A classroom robot needs tyres that grip smooth floors and that pupils can't pull off in play. No adhesive, please: worn tyres get replaced.

The rim is 25 wide and 55 in diameter. From 3 to 22 mm across its width, 24 ribs rise to 58. Mounted, the tyre should measure 64 to 66 over the tread, so that the deck stays level.

Each wheel carries about 2.8 N and must pull 0.8 N when the robot starts off. It also turns on the spot, so the tread is dragged sideways a little. Dry indoor use, 40,000 a year.

Pulling 0.8 N under 2.8 N needs a friction of about 0.3, which natural rubber gives with room to spare on a clean floor.

The tyre holds by shape and stretch. A bead 3 wide along each edge drops beside the rim's ribs, a step of 1.5, so it can't creep sideways. The inside is moulded 0.7 under the rim's radius, 53.6 at the beads and 56.6 between them. Mounting stretches it by about 2.5% and takes the tread from 64 to about 65.

Between the beads the wall is 3.7 thick. The deepest grooves, 1.2, still leave 2.5 beneath them. The tread is crowned by 0.6, so the middle touches first and turning on the spot drags less rubber. Four ring grooves and staggered cross grooves break it into blocks.

It is pressed from a weighed charge. Four segments form the tread and draw back, and the tyre is then stretched off the mandrel past its own beads.

The model, in CadQuery:

```python
"""Tyre."""

import cadquery as cq

WHEEL_D = 64
WHEEL_W = 25
RIM_D = 55
RIDGE_D = 58  # over the ribs that the tyre's beads straddle
BEAD_W = 3
TYRE_STRETCH = 0.7
CROWN = 0.6
SHOULDER_R = 1.6
TREAD_BLOCKS = 28
GROOVE_W = 1
GROOVE_DEPTH = 0.9
GROOVE_AT = (1.8, 6)  # ring grooves, from the tread's middle
SIDES = (1, -1)

outer, inner, bead, half = WHEEL_D / 2, RIDGE_D / 2 - TYRE_STRETCH, RIM_D / 2 - TYRE_STRETCH, WHEEL_W / 2
section = (
    cq.Sketch()
    .arc((outer - CROWN, 0), (outer, half), (outer - CROWN, WHEEL_W))
    .segment((outer - CROWN, WHEEL_W), (bead, WHEEL_W))
    .segment((bead, WHEEL_W - BEAD_W))
    .segment((inner, WHEEL_W - BEAD_W))
    .segment((inner, BEAD_W))
    .segment((bead, BEAD_W))
    .segment((bead, 0))
    .segment((outer - CROWN, 0))
    .assemble()
    .vertices(">X")
    .fillet(SHOULDER_R)
    .reset()
    .push([(outer, half + s * at) for s in SIDES for at in GROOVE_AT])
    .rect(2 * GROOVE_DEPTH, GROOVE_W, mode="s")
    .reset()
)
tyre = cq.Workplane("XZ").placeSketch(section).revolve(360, (0, 0, 0), (0, 1, 0))

step = 360 / TREAD_BLOCKS
for z, way, turn in ((0, 1, 0), (WHEEL_W, -1, step / 4)):  # long and short cross grooves in turn, staggered from side to side
    for start, length in ((0, half - GROOVE_AT[0] - 1.6), (step / 2, half - GROOVE_AT[1] - 1.8)):
        grooves = (
            cq.Workplane("XY", origin=(0, 0, z))
            .polarArray(outer, turn + start, 360, TREAD_BLOCKS)
            .rect(2 * GROOVE_DEPTH + CROWN, GROOVE_W)
            .extrude(way * length)
        )
        tyre = tyre.cut(grooves)

result = tyre
```
